- Job: one of two rims that flank a toothed sprocket, carry a rubber track's belt and guide its lugs sideways.
- Datum: wheel axis and the face against the sprocket, mm.
- Sprocket: 26 teeth, tip radius 87, gaps down to radius 72; one gap is centred at 0 degrees. Mud pressed into the gaps must escape sideways.
- Belt: inner face at radius 87.5, 75 wide over both rims, which stand 22 apart.
- Hub: pilot 47.7 diameter.
- Four M6 screws on a 70 circle at 45 degrees, each through a metal insert 12 diameter and 4 long with a 10 mm waist; they must clamp metal only.
- Clocking pin: up to 5.6 diameter, at radius 35, 0 degrees.
- Room outward: 32.5.
- Load: 600 N radially, from a stone caught in the track.
- Quantity: 800 a year.

Mud decides this shape. A closed rim would turn every tooth gap into a pocket, so I leave 13 windows right through, between radius 55 and 83.5 mm. The 13 spokes start at 6.9 degrees and stand behind every second tooth, so no spoke blocks a gap. The windows widen outward: pressed-in dirt loosens as it moves, and the same 0.7 degree taper frees the moulding.

Glass-filled nylon, injection-moulded, suits 800 a year. The belt's width allows 26.5 mm for each rim; it is 26 mm wide. The rim is 4.3 mm thick at the joint face and 3.7 mm at the outside, since it spans open windows; the spokes thin outward from 3.1 to 2.5 mm.

Inside radius 52 mm a 3.8 mm web holds the four moulded-in inserts. They stand 0.2 mm proud, so the screws press on metal. A 48 mm bore centres the rim on its hub, and a 5.8 mm hole clears the pin that keeps the spokes behind the teeth.

The model, in CadQuery:

```python
"""Sprocket rim. Two flank the sprocket and carry the belt. Their spokes stand behind teeth, so each tooth gap is open on both sides:
the lugs press dirt out through the windows, which widen outward."""

import math
import cadquery as cq

BELT = 5
PITCH_R = 90
TEETH = 26
WHEEL_R = PITCH_R - BELT / 2
HALF_W = 26
RIM_T = 3
DISH_R = 52
DRAFT = 0.7
SPOKES, SPOKE_T, SPOKED_RIM_T = TEETH // 2, 2.5, 4  # of the sprocket's rims
PILOT_D = 48
WHEEL_PCD = 70
WHEEL_SCREWS = 4
DOWEL_HOLE = 5.8
SLEEVE_D = 12
INSERT_L = 4
INSERT_WAIST = (10, 1.5)
PROUD = 0.2
WEB = INSERT_L - PROUD
DOWEL = (WHEEL_PCD / 2, 0)


def outline(*corners):
    """A polygon through corners (x, y), or (x, y, radius) where it is rounded."""
    points = [corner[:2] for corner in corners]
    shape = cq.Sketch().polygon([*points, points[0]])
    for x, y, radius in [corner for corner in corners if len(corner) == 3]:
        shape = shape.reset().vertices(cq.selectors.NearestToPointSelector((x, y, 0))).fillet(radius)
    return shape.reset()


def wheel_section(floor, crown):
    """Half section of a dished wheel whose joint face lies at z = 0, and whose web begins at z = floor."""
    lean = HALF_W * math.tan(math.radians(DRAFT))
    return outline((PILOT_D / 2, 0), (WHEEL_R, 0), (WHEEL_R - lean, HALF_W, 1.5), (DISH_R + lean, HALF_W, crown), (DISH_R, floor + WEB, 1.5),
                   (PILOT_D / 2 + 0.1, floor + WEB))


def between_ribs(count, rib, rim, inset=0):
    """The room between a wheel's dish, its rim and two of its ribs, centred on the x axis and drawn in by inset all round."""
    inner, outer = DISH_R + RIM_T + inset, WHEEL_R - rim - inset

    def corner(radius, side):
        angle = side * (math.pi / count - math.asin((rib / 2 + inset) / radius))
        return radius * math.cos(angle), radius * math.sin(angle)

    return (
        cq.Sketch()
        .segment(corner(inner, -1), corner(outer, -1))
        .arc(corner(outer, -1), (outer, 0), corner(outer, 1))
        .segment(corner(outer, 1), corner(inner, 1))
        .arc(corner(inner, 1), (inner, 0), corner(inner, -1))
        .assemble()
        .vertices()
        .fillet(1.5 - inset)
        .reset()
    )


def insert_rooms():
    """Room for the wheel inserts; the plastic locks into their waists."""
    waist, width = INSERT_WAIST
    low = (INSERT_L - width) / 2
    room = (
        cq.Workplane("XY")
        .circle(SLEEVE_D / 2).extrude(low)
        .faces(">Z").workplane().circle(waist / 2).extrude(width)
        .faces(">Z").workplane().circle(SLEEVE_D / 2).extrude(low)
    )
    return (
        cq.Workplane("XY")
        .polarArray(WHEEL_PCD / 2, 45, 360, WHEEL_SCREWS)
        .eachpoint(lambda loc: room.val().moved(loc), True)
    )


window = (
    cq.Workplane("XY")
    .placeSketch(
        between_ribs(SPOKES, SPOKE_T, SPOKED_RIM_T, HALF_W * math.tan(math.radians(DRAFT))),
        between_ribs(SPOKES, SPOKE_T, SPOKED_RIM_T).moved(cq.Location(cq.Vector(0, 0, HALF_W))),
    )
    .loft(ruled=True)
)
windows = (
    cq.Workplane("XY")
    .polarArray(0, 180 / TEETH + 180 / SPOKES, 360, SPOKES)
    .eachpoint(lambda loc: window.val().moved(loc), True)
)
dowel_hole = cq.Workplane("XY").pushPoints([DOWEL]).circle(DOWEL_HOLE / 2).extrude(HALF_W)

rim = (
    cq.Workplane("XZ")
    .placeSketch(wheel_section(0, 1))
    .revolve(360, (0, 0, 0), (0, 1, 0))
    .cut(windows)
    .cut(insert_rooms())
    .cut(dowel_hole)
)

result = rim
```
